Petrol for a small generator engine is kept behind the hood of an outdoor robot. The container must hold at least 7 litres.

Datum: centre line, the upright wall behind, and the top of the shelf on which it stands.
- Room: x from −195 mm to a cable loom at +225 mm, up to 195 mm ahead of the wall, where a heat shield stands, and 235 mm high.
- Two straps 26 mm wide, at x = −100 and +90 mm, pull it down and back.
- A filler neck comes down from the deck at x = +165, 112 mm ahead of the wall, and ends 148 mm above the shelf. It is sealed by a grommet for a 56 mm hole in a 4 mm wall. Its cap is vented.
- The outlet is a weld-in boss for a 22 mm hole underneath, at x = +100, 120 mm ahead of the wall. Its 35 mm flange lies in a 50 mm hole in the shelf.
- Vibration, warmth and fuel slosh.
- 300 a year.

At 300 a year, rotomoulding in HDPE gives a seamless hollow body from a cheap tool; a blow mould would have too few parts to pay for it. HDPE also accepts the outlet boss by spin welding.

The grommet asks for a 4 mm wall, which I use all round. The body measures 384 × 162 × 162 mm. It holds about 8.8 litres to the brim and 8.3 up to the end of the neck, 14 mm below its top. It stands against the wall and 33 mm behind the heat shield.

The straps pull back harder than friction on the shelf can hold, so the tank's flat back bears on the wall. With 10 mm free behind it, the tank would slide 7.5 mm, until the outlet's flange struck the edge of its hole. The studs for the straps' upper ends stand 13 mm out of the wall, 15 mm above the tank. So it is lowered ahead of them, pushed back under them while the outlet's flange is still clear of the shelf, and then set down.

The air above the neck's end is shut in. If the tank is filled cool to that level and warms by 20 K, petrol and air grow by about 0.2 litres, which is all that the neck holds, and vapour pushes more out through the vented cap. I therefore ask the neck's designer for a 3 mm hole through its side, 5 mm above its end and so below the grommet, through which this air can breathe. The petrol alone grows by about 0.16 litres and rises about 3 mm, which leaves the hole open. Whoever fills the tank must stop when petrol rises in the neck, as topping up would use this room.

Flat top and front faces give the straps a seat. Edges have a 12 mm radius, so that powder flows into them and the wall stays even. The mould parts across the depth, and the end faces taper by about 1 degree from there.

The 56 and 22 mm holes are cut after moulding, so their edges are true for grommet and boss.

CAD program (FreeCAD, mm):

```python
"""Fuel tank. x = 0 is the centre line, the wall behind is at y = -510 with -y ahead, and the shelf's top is at z = 783."""

import math
import FreeCAD as App
import Part
from FreeCAD import Vector

FUEL_CAP = (165, -622)
PORT_HOLES = (22, 30, 52)
FUEL_X = (-170, 214)
FUEL_Y = (-672, -510)  # the back bears on the wall, against the straps' pull
FUEL_Z = (783, 945)
FUEL_WALL = 4
RADIUS = 12
DRAFT = 0.02


def bore(d, x, y, z, deep=12.0):
    """A cylinder along z, reaching deep to both sides."""
    return Part.makeCylinder(d / 2, 2 * deep, Vector(x, y, z - deep))


def fuel_body(inset):
    """Parted across y, with draft on both halves."""
    # The centres of the rounded edges span a sharp prism, which grows by the radius.
    y = sum(FUEL_Y) / 2
    y0, y1 = FUEL_Y[0] + RADIUS, FUEL_Y[1] - RADIUS
    z0, z1 = FUEL_Z[0] + RADIUS, FUEL_Z[1] - RADIUS
    side = RADIUS * math.hypot(1, DRAFT)
    x0, x1 = FUEL_X[0] + side, FUEL_X[1] - side
    draft = DRAFT * (y1 - y)
    points = [
        Vector(x0 + draft, y0, z0),
        Vector(x1 - draft, y0, z0),
        Vector(x1, y, z0),
        Vector(x1 - draft, y1, z0),
        Vector(x0 + draft, y1, z0),
        Vector(x0, y, z0),
    ]
    core = Part.Face(Part.makePolygon(points + points[:1])).extrude(Vector(0, 0, z1 - z0))
    return core.makeOffsetShape(RADIUS - inset, 1e-4, join=0)


FUEL_TAP = (100, -630)

tank = fuel_body(0).cut(fuel_body(FUEL_WALL))
tank = tank.cut(bore(56, *FUEL_CAP, FUEL_Z[1]))
tank = tank.cut(bore(PORT_HOLES[0], *FUEL_TAP, FUEL_Z[0]))

result = tank
Part.show(result)
```
